The tyre of a 245 kg robot that patrols gas plants. The wheels have no springs, and each one also turns ±90° on the spot under load.

- Rim: aluminium, Ø239.9 outside and 66 mm wide, plain; the tyre is bonded to it.
- Axle height: 141 mm above the floor.
- Load: 600 N standing, 1,200 N when the robot rocks on two wheels, 780 N of traction at peak.
- Room from the wheel's middle plane and axle: a screw head 43 mm inboard, a cover 155 mm above the axle.
- Floors: wet, gritty concrete and steel, with door sills at 0.3 m/s.
- It must not hold a static charge or go flat.
- -20 to 40 °C, 1 m/s.
- 240 a year.

A tyre that may not go flat is best solid, and with no springs it is also the only cushion over sills. Between the rim and the Ø282 tread there are 21 mm of natural rubber, in an antistatic compound that leads charge to the floor.

The flanks widen from 66 mm at the rim to 72 mm, so a kerb meets rubber before metal. This leaves 7 mm to the screw head and 14 mm under the cover.

Three grooves 3 mm deep run round the middle, cut across by fine sipes, and leave a fairly closed band for turning on the spot. Each shoulder has 32 zigzag grooves, 4 mm deep and open to the side, which let water and grit out.

It is pressed in a mould whose tread ring opens in four segments. The zigzag grooves therefore widen outward, from 1.4 mm at the floor to 5.4 mm at the surface, so that the segments draw out of them, with the rubber giving a little near each segment's ends.

CAD program (build123d, mm):

```python
"""Tyre. Solid antistatic tyre, bonded on its rim: two siped ribs in the middle, zigzag blocks on the shoulders."""

from build123d import *

TYRE_D, TYRE_W, RIM_D, RIM_W = 282, 72, 240, 66
TREAD_BLOCKS, TREAD_DEPTH, TREAD_GROOVE = 32, 4, 8


def outline(points, plane=Plane.XY):
    """A closed sketch. A third number breaks that corner: a chamfer, or a radius if it is negative."""
    with BuildSketch() as sketch:
        Polygon(*[p[:2] for p in points], align=None)
        for x, y, size in (p for p in points if len(p) == 3):
            corner = sketch.vertices().sort_by_distance((x, y, 0))[0]
            chamfer(corner, size) if size > 0 else fillet(corner, -size)
    return plane * sketch.sketch


def section(*points):
    """Half section of a turned piece, as (diameter, height) corners."""
    return outline([(p[0] / 2, *p[1:]) for p in points], Plane.XZ)


half, floor, rib = TYRE_W / 2, TYRE_D - 2 * TREAD_DEPTH, TREAD_GROOVE
ribs = [p for z, w in ((-rib, 1.5), (0, 1), (rib, 1.5)) for p in ((TYRE_D, z - w), (floor + 2, z - w + 0.5), (floor + 2, z + w - 0.5), (TYRE_D, z + w))]
zigzag = [(rib, 0), (18, 0), (25, 6), (31, 1), (half + 2, 3)]
with BuildPart() as tyre:
    revolve(section((RIM_D, -RIM_W / 2), (RIM_D + 16, -half), (TYRE_D - 3, -half, -7), (TYRE_D, -20), *ribs,
                    (TYRE_D, 20), (TYRE_D - 3, half, -7), (RIM_D + 16, half), (RIM_D, RIM_W / 2)), Axis.Z)
    for side in (-1, 1):
        edge = lambda w: [(y - 3 - w, side * z) for z, y in zigzag] + [(y - 3 + w, side * z) for z, y in zigzag[::-1]]
        with BuildPart(mode=Mode.PRIVATE) as groove:
            loft([outline(edge(0.7), Plane.YZ.offset(floor / 2)), outline(edge(3.2), Plane.YZ.offset(floor / 2 + 5))])
        with PolarLocations(0, TREAD_BLOCKS, 180 / TREAD_BLOCKS + 1.5 * side):
            add(groove.part, mode=Mode.SUBTRACT)
    sipe = [(TYRE_D / 2 - 2, -0.3), (TYRE_D / 2 + 1, -1.5), (TYRE_D / 2 + 1, 1.5), (TYRE_D / 2 - 2, 0.3)]
    extrude([Rot(0, 0, 360 * k / TREAD_BLOCKS) * outline(sipe).face() for k in range(TREAD_BLOCKS)], rib, both=True, mode=Mode.SUBTRACT)

result = tyre.part
```
